Between the two displacers of a cryogenic refrigerator, this part passes on the stroke and leads helium from the first stage into the second.

Heights are from the first displacer's cold face:

- Below it, a pocket 12 mm wide and 15 mm deep, crossed by a fixed 4 mm pin at -7 mm. The second displacer must be free to follow its own bore.
- A loose sleeve, bore 18.1 mm, stands on the face up to 29.7 mm. Gas comes through its two 4 mm holes at 6 mm, whichever way it is turned.
- Above the sleeve sits a piston seal, 22 x 18 x 3 mm. Both must slide off downward.
- The second displacer, a cloth-phenolic tube of 17 mm bore, starts at 33 mm; its bed starts at 43 mm.
- Force: 210 N at most, 72 times a minute.
- About 77 K, dry helium.
- 400 a year.

I make the link as one stepped pin of cloth phenolic, turned from rod. It conducts little between the stages and shrinks with the tube it is glued into.

The 11.6 mm shank has 0.4 mm of play in its pocket, and its cross hole is 4.1 mm on the 4 mm pin. So the link floats, and the second displacer finds its own bore.

The thin shank continues to 9 mm above the face. Inside the sleeve this leaves a ring-shaped space 3.25 mm wide, through which gas reaches the link's own two 4 mm ports at any angle of the sleeve. A 7 mm bore takes it up to a recess 13 mm wide and 2 mm deep, which spreads it over the bed.

Above the shank an 18 mm land carries sleeve and seal, which both leave downward. Its shoulder at 33 mm sets the second displacer's height, and a 16.9 mm spigot 10 mm long is glued into it.

The weakest section is at the ports: 210 N / 49 mm² = 4.3 MPa.

The part in OpenSCAD (millimetres):

```openscad
// Displacer link.

$fn = 96;

BORE_2 = 22;
LINK_PIN = 4;
PLUG_IN = 10;
BED_2 = 17;
LAND_2 = 18;
GAS_PORT = 4;
LINK_D = 12;
LINK_IN = 14;
LINK_PIN_AT = -7;
LINK_PORT = 6;
LINK_L = 33;

// Outlines: [diameter, z], from the bottom up
OUTSIDE = [
    [LINK_D - 0.4 - 1, -LINK_IN],
    [LINK_D - 0.4, -LINK_IN + 0.5],
    [LINK_D - 0.4, LINK_PORT + 3],
    [LAND_2 - 2, LINK_PORT + 3],
    [LAND_2, LINK_PORT + 4],
    [LAND_2, LINK_L],
    [BED_2 - 0.1, LINK_L],
    [BED_2 - 0.1, LINK_L + PLUG_IN - 0.5],
    [BED_2 - 0.1 - 1, LINK_L + PLUG_IN]
];
INSIDE = [
    [0, -LINK_IN],
    [0, LINK_PORT - 3],
    [7, LINK_PORT - 3],
    [7, LINK_L + PLUG_IN - 2],
    [13, LINK_L + PLUG_IN - 2],
    [13, LINK_L + PLUG_IN]
];

module turned(outside, inside) {
    inner = [for (i = [len(inside) - 1 : -1 : 0]) inside[i]];
    rotate_extrude()
        polygon([for (p = concat(outside, inner)) [p[0] / 2, p[1]]]);
}

// A hole along x, right through at height z.
module drill(z, d) {
    translate([0, 0, z])
        rotate([90, 0, 90])
            cylinder(d = d, h = 2 * BORE_2, center = true);
}

difference() {
    turned(OUTSIDE, INSIDE);
    drill(LINK_PIN_AT, LINK_PIN + 0.1);
    drill(LINK_PORT, GAS_PORT);
}
```
